When the full flush button is pressed, this part passes the pull from an offset rod to the valve's overflow tube. Take the top face of the sleeve it rests on as zero height. The tube's lower part, 34.6 mm across at its end and 35.3 mm under its shoulder, passes through and reaches down to −35.5 mm; its shoulder, where it widens to 51 mm, sits at +5 mm and must be met after 3 mm of lift. The sleeve is 39 mm high. Its bore widens from 40.4 mm at the foot to 41 mm, then to 42.4 mm over the top 0.8 mm, and at the back it has a rib 2 mm wide at its top, which lies 2.25 mm below zero, and 2.7 mm at its foot, standing in to 18.2 mm radius, that must keep the part from turning. The rod stands 46.5 mm to the right. Its foot is a neck of 5.4 × 3.9 mm, 6.1 mm high, centred on zero between two 8.2 mm rounds, and it should snap in from outside. The pull is 10 N in use and 30 N at worst, mostly under water. We make 200,000 a year.

An offset pull tips a slider and can jam it. With a friction of 0.2, the guided length must exceed 2 × 0.2 × 46.5 = 19 mm. I give it a hub that reaches down 38 mm, so it guides over about 37 mm, with 0.3 mm of radial play on the tube. Acetal slides well when wet and springs well in the clip.

The floor is 2 mm thick, which leaves the 3 mm of idle lift under the shoulder. A cup above it surrounds the wider tube.

The arm is a slanted web 2.4 mm thick under and over a flat plate. At its shallowest the web alone sees about 471 / 22.8 = 21 MPa under 30 N. The clip's jaws narrow to 3.3 mm in front of the 3.9 mm neck, and the plate forks round them so they can spread.

One keyway with a flared mouth finds the sleeve's rib. The part needs only two mould plates.

The model, in FreeCAD:

```python
"""Collar."""

import math
import FreeCAD as App
import Part
from FreeCAD import Vector

WALL = 2
RIB_T = 2.4
DRAFT, CORE_DRAFT = 1, 0.5  # degrees
FIT, PLAY, GUIDE_PLAY = 0.1, 0.25, 0.4  # clearances of fixed seats, running fits and guides
DETENT = 0.3
COLLAR_Z = 182.5
HUB_Z = 144.5
SOCKET_Z = 147
COLLAR_R, COLLAR_H = 27.8, 16.5
TUBE_R = 25.5
SOCKET_R = 17.3
COLLAR_HUB_R = 19.9
SLIDE = 0.3
SLEEVE_R = 23
ROD_X = 46.5
ROD_W = 5.4
SPOOL_R = 4.1
CLIP_L = 11
CLIP_H = 6
ROD_T = 3.9
CLIP_W = 8
COLLAR_ARM_W = 22


def lean(height, angle=DRAFT):
    """How far a drafted wall leans over this height."""
    return height * math.tan(math.radians(angle))


def outline(*points):
    """A face in the XZ plane through the points; a third number is that corner's radius."""
    corners = [Vector(point[0], 0, point[1]) for point in points]
    edges, ends = [], []
    for i, point in enumerate(points):
        corner = corners[i]
        if len(point) == 3:
            radius = point[2]
            before = (corners[i - 1] - corner).normalize()
            after = (corners[(i + 1) % len(corners)] - corner).normalize()
            angle = before.getAngle(after) / 2
            first = corner + before * (radius / math.tan(angle))
            last = corner + after * (radius / math.tan(angle))
            middle = corner + (before + after).normalize() * (radius / math.sin(angle) - radius)
            edges.append(Part.Arc(first, middle, last).toShape())
            ends += [first, last]
        else:
            ends += [corner, corner]
    for i in range(len(corners)):
        edges.append(Part.LineSegment(ends[2 * i - 1], ends[2 * i]).toShape())
    return Part.Face(Part.Wire(Part.sortEdges(edges)[0]))


def polygon(z, *points):
    """A closed wire through the points at height z."""
    corners = [Vector(u, v, z) for u, v in points]
    return Part.makePolygon([*corners, corners[0]])


def mirrored(*points):
    """The points of a right half, followed by those of the left."""
    return [*points, *[(-u, v) for u, v in reversed(points)]]


def turned(*points):
    """Revolves an outline of (radius, height) about Z."""
    return outline(*points).revolve(Vector(0, 0, 0), Vector(0, 0, 1), 360)


def clip(x, top):
    """Two barbed jaws with rounded roots, which take a rod's foot from the +x side."""
    seat, side, mouth, end = ROD_W / 2 + FIT, ROD_T / 2 + FIT, ROD_T / 2 - DETENT, CLIP_L / 2 + 1
    bottom, draft = top - CLIP_H, lean(CLIP_H, CORE_DRAFT)

    def jaws_wire(inset, z):
        radius, straight = CLIP_W / 2 - inset, (CLIP_L - CLIP_W) / 2
        a, b = Vector(x + straight, -radius, z), Vector(x + straight, radius, z)
        c, d = Vector(x - straight, radius, z), Vector(x - straight, -radius, z)
        return Part.Wire([
            Part.Arc(a, Vector(x + straight + radius, 0, z), b).toShape(),
            Part.LineSegment(b, c).toShape(),
            Part.Arc(c, Vector(x - straight - radius, 0, z), d).toShape(),
            Part.LineSegment(d, a).toShape(),
        ])

    jaws = Part.makeLoft([jaws_wire(0, top), jaws_wire(draft, bottom)], True, True)

    # The gap narrows upward: seat, throat and flared mouth
    def gap_wire(inset, z):
        angle = math.atan2(side + 1 - mouth, end - seat - 1)
        half = [
            (x - seat + inset, side - inset),
            (x + seat - inset, side - inset),
            (x + seat - inset, mouth - inset),
            (x + seat + 1 + inset * math.tan(angle / 2), mouth - inset),
            (x + end, side + 1 - inset / math.cos(angle)),
        ]
        return polygon(z, *half, *[(u, -v) for u, v in reversed(half)])

    gap = Part.makeLoft([gap_wire(0, bottom), gap_wire(draft, top)], True, True)

    # Rounded roots, which run tangentially into the sides of the seat
    def root_wire(radius, z):
        diagonal = radius * math.sqrt(0.5)
        centre = Vector(x - seat, side - 2 * DETENT, z)
        first, last = centre + Vector(0, radius, 0), centre + Vector(radius, 0, 0)
        corner = centre + Vector(radius, radius, 0)
        return Part.Wire([
            Part.Arc(first, centre + Vector(-diagonal, -diagonal, 0), last).toShape(),
            Part.LineSegment(last, corner).toShape(),
            Part.LineSegment(corner, first).toShape(),
        ])

    root = Part.makeLoft([root_wire(2 * DETENT, bottom), root_wire(2 * DETENT - draft, top)], True, True)
    gap = gap.fuse([root, root.mirror(Vector(0, 0, 0), Vector(0, 1, 0))]).removeSplitter()
    return jaws.cut(gap)


def taper(z):
    """The tube's lower part, the hub, its bore and the sleeve's bore are drafted alike: by so much at this height in the valve, where the sleeve's top face is at COLLAR_Z."""
    return lean(z - SOCKET_Z, CORE_DRAFT)


def collar_room():
    """The collar's cup and bore, which slide on the overflow tube."""
    end, cup, bore = HUB_Z - COLLAR_Z, TUBE_R + SLIDE, SOCKET_R + SLIDE
    return turned((0, COLLAR_H), (cup + lean(COLLAR_H, CORE_DRAFT), COLLAR_H), (cup, WALL, 0.8),
                  (bore + taper(COLLAR_Z + WALL), WALL, 1), (bore + taper(HUB_Z), end), (0, end))


end, plate, reach, cup = HUB_Z - COLLAR_Z, CLIP_H / 2, ROD_X - SPOOL_R - GUIDE_PLAY, TUBE_R + SLIDE


def web_wire(inset, z):
    """The web's section, which is thickest at the plate."""
    half = RIB_T / 2 - inset
    return polygon(z, (COLLAR_HUB_R, -half), (reach - inset, -half), (reach - inset, half), (COLLAR_HUB_R, half))


# Full flush arm: a slanted web through a flat plate, whose fork leaves the clip's jaws free
draft = lean(COLLAR_H, CORE_DRAFT)
web = Part.makeLoft(
    [web_wire(draft, plate - COLLAR_H), web_wire(0, plate), web_wire(draft, plate + COLLAR_H)], True, True
)
web = web.common(
    outline((cup, plate + 1), (COLLAR_R + 3, plate + 1), (reach - 0.5, -plate), (ROD_X, -plate), (ROD_X, plate),
            (cup, COLLAR_H - WALL))
    .extrude(Vector(0, 2 * RIB_T, 0))
    .translated(Vector(0, -RIB_T, 0))
)
fork = Part.Face(
    polygon(plate, (COLLAR_HUB_R, -COLLAR_ARM_W / 2), (ROD_X, -SPOOL_R - WALL), (ROD_X, SPOOL_R + WALL),
            (COLLAR_HUB_R, COLLAR_ARM_W / 2))
).extrude(Vector(0, 0, WALL))
room = SPOOL_R + PLAY
window = Part.makeBox(2 * room, 2 * room, WALL, Vector(ROD_X - room, -room, plate))
upright = [edge for edge in window.Edges if abs(edge.Vertexes[0].Z - edge.Vertexes[1].Z) > WALL / 2]
fork = fork.cut(window.makeFillet(1.2, upright))
collar = web.fuse(fork).fuse(clip(ROD_X, plate))

# The cup rests on the sleeve
collar = collar.fuse(
    turned((0, end), (COLLAR_HUB_R - 0.8, end), (COLLAR_HUB_R, end + 1.5), (COLLAR_HUB_R + taper(COLLAR_Z), 0, 0.8),
           (COLLAR_R - 0.8, 0), (COLLAR_R - 0.7, 1.2, 0.5), (COLLAR_R, WALL), (COLLAR_R, plate),
           (COLLAR_R - lean(COLLAR_H), COLLAR_H), (0, COLLAR_H))
)
collar = collar.cut(collar_room())

# One keyway with a flared mouth lets the collar into the sleeve only the right way round
half = WALL / 2 + PLAY
keyway = outline(
    *mirrored((half + WALL, end), (half + lean(-end, CORE_DRAFT), end + WALL), (half, -WALL))
).extrude(Vector(0, SLEEVE_R, 0))
collar = collar.cut(keyway)

result = collar.removeSplitter()
Part.show(result)
```
